The motor's carbon steel shaft stops short of the water; design its wet extension. The datum is the motor shaft's front end. Behind it is a 12 H7 bore, 41 mm deep, under a bearing seat from 11.5 to 25.5 mm that must not swell. All else lies ahead. The shaft seal's 13.5 x 2.5 O-ring and a thrower come on from the front and sit on 14 mm. The seal's driver bears on a shoulder at 28.7 mm, and a 1 mm wire ring at 30.2 mm holds it against a 32 N spring. Driver, spacers and three impellers stack up to 69.7 mm, the driven ones with 12 mm bores and flats 9 mm apart. A 4 mm washer, recessed 2 mm, and a 9.2 mm high M8 nut at 8 N m clamp them. Torque 3 N m, thrust 300 N forward, drinking water, 20,000 a year.

Drinking water decides the steel, 304. The shaft is turned, its flats are milled and its seats ground.

The rear stub is 12.035 mm, a press fit in the motor shaft. Between 9.5 and 26.5 mm behind the joint it is relieved to 11.7 mm, so it can't swell the bearing seat. Two bands totalling 22 mm remain. If tolerances left only 0.006 mm of tightness, some 30 MPa, they would still hold 0.1 x 30 x 829 mm² x 6 mm = 15 N m.

The seal runs on 14 mm. A cone from 12.7 mm leads its O-ring on without cutting it. Ahead of the shoulder the shaft is 11.9 mm with flats 8.9 mm apart, which drive impellers and seal. Taken as an 8.9 mm round, it sees 16 x 3,000/(π x 8.9³) = 22 MPa.

A groove 11 mm across takes the wire ring. The flats end 1 mm ahead of the first impeller, so they fill its bore, yet stay inside the washer's recess.

The part in CadQuery (millimetres):

```python
"""Pump shaft. Its origin is the motor shaft's front end, with z pointing back into the motor.

Names in _X count backward from the pump's inlet face, which lies JOINT_X ahead of that origin.
"""

import cadquery as cq

STAGES, STAGE_X, STAGE_PITCH = 3, 52, 18
PLATE_T = 1
CUP_T = 0.8
SHROUD_Z = 5
BLADE_H = 4
HUB_D = 12
HUB_FLATS = 9
HUB_PLAY = 0.1
STOP_L = 2.5
STOP_GROOVE = 11
STOP_WIRE = 1
DRIVER_T = 1.5
HUB_Z = SHROUD_Z + CUP_T + BLADE_H
STAGE_XS = [STAGE_X + k * STAGE_PITCH for k in range(STAGES)]
NUT_X, DRIVER_X = STAGE_X + HUB_Z, STAGE_XS[-1] + HUB_Z + PLATE_T + STOP_L
SHOULDER_X, STOP_GROOVE_W = DRIVER_X + DRIVER_T, STOP_WIRE + 0.1
SEAL_D = 14
TIP_X = 46
JOINT_X = 131.5
STUB_D = 12
STUB_L = 40
STUB_TIGHT = 0.035
FRONT_BEARING, FRONT_BEARING_X = (20, 28.6, 47, 14), 143  # ISO 15 6204: bore, inner ring, outside, width
RETAINER_X = FRONT_BEARING_X + FRONT_BEARING[3]


def turned(*outline):
    """The solid of revolution of (radius, z) corners."""
    return cq.Workplane("XZ").polyline(outline).close().revolve(360, (0, 0), (0, 1))


PUMP_STEPS = [(8, NUT_X - 1), (HUB_D - HUB_PLAY, SHOULDER_X), (SEAL_D, JOINT_X), (STUB_D + STUB_TIGHT, FRONT_BEARING_X - 2),
              (STUB_D - 0.3, RETAINER_X + 1), (STUB_D + STUB_TIGHT, JOINT_X + STUB_L)]  # relieved, so that it doesn't swell the bearing seat
SEAL_LEAD = (0.65, 2)


def stepped(start, steps):
    outline = [(0, start - JOINT_X)]
    for d, end in steps:
        outline += [(d / 2, start - JOINT_X), (d / 2, end - JOINT_X)]
        start = end
    outline.append((0, start - JOINT_X))
    return turned(*outline).faces("<Z or >Z").edges().chamfer(0.8)


def lead_in(part, d, x, cone, way):
    """Bevels the shoulder at x, over which an O-ring or a fit is pushed along way."""
    (rise, length), z = cone, x - JOINT_X
    return part.cut(turned((d / 2 - rise, z), (d / 2 + 1, z), (d / 2, z + way * length)))


part = lead_in(stepped(TIP_X, PUMP_STEPS), SEAL_D, SHOULDER_X, SEAL_LEAD, 1)

stop_groove = (
    cq.Workplane("XY", origin=(0, 0, DRIVER_X - JOINT_X))
    .circle(SEAL_D / 2)
    .circle(STOP_GROOVE / 2)
    .extrude(-STOP_GROOVE_W)
)

# flats drive the impellers and the seal
flat_x = (HUB_FLATS - HUB_PLAY) / 2 + 2
flats = (
    cq.Workplane("XY", origin=(0, 0, TIP_X - JOINT_X))
    .pushPoints([(flat_x, 0), (-flat_x, 0)])
    .rect(4, HUB_D)
    .extrude(SHOULDER_X - TIP_X)
)

result = part.cut(stop_groove).cut(flats)
```
